Three voltage regulator chips in a row, each 6 × 6 mm and giving off 1.8 W, need cooling on a server board; there are two such rows in each server, hence 200,000 parts a year. The chips are 7.4 mm apart, with their tops 1 mm above the board. The air flows at right angles to the row at about 3 m/s, but parts upstream screen off everything below 13.7 mm above the board. The next row's middle is 22.2 mm to the side, and a steel plate begins 5.8 mm downstream of the row's centre line.

The air passes overhead, so height matters most. A sink 12 mm high would end below the stream. This one is 21 mm high, so its fins reach 22 mm above the board and stand more than 8 mm in moving air.

The base is 21.2 mm wide, which covers all three chips (20.8 mm) and leaves 1 mm to the next sink. Along the air it is 10.8 mm long, 0.4 mm short of the plate.

Six fins of 1.2 mm stand at 4 mm pitch on a 2 mm base. The gaps are 2.8 mm wide and 19 mm deep, about 7 to 1, which an extrusion die can still hold. The fins run with the air, so the section is constant, and the part is simply sawn from an extruded aluminium bar (6063) and anodised black.

It has to shed 5.4 W. With so little length along the air, the chip temperature is still to be tested.

The model, in CadQuery:

```python
"""Front regulator sink. Plain extruded fins, without cross cuts"""

import cadquery as cq

SMALL_SINKS = {"front regulator": (6, 10.8, 21), "rear regulator": (11, 21, 13), "chipset": (8, 31, 22.5), "network": (6, 33, 14)}  # fins, length, height
SMALL_FIN, SMALL_PITCH, SMALL_BASE = 1.2, 4, 2

name = "front regulator"
count, length, height = SMALL_SINKS[name]
width = (count - 1) * SMALL_PITCH + SMALL_FIN

base = cq.Workplane("XY").box(width, length, SMALL_BASE, centered=(True, True, False))
fins = (
    cq.Workplane("XY")
    .rarray(SMALL_PITCH, 1, count, 1)
    .rect(SMALL_FIN, length)
    .extrude(height)
)
sink = base.union(fins)

result = sink
```
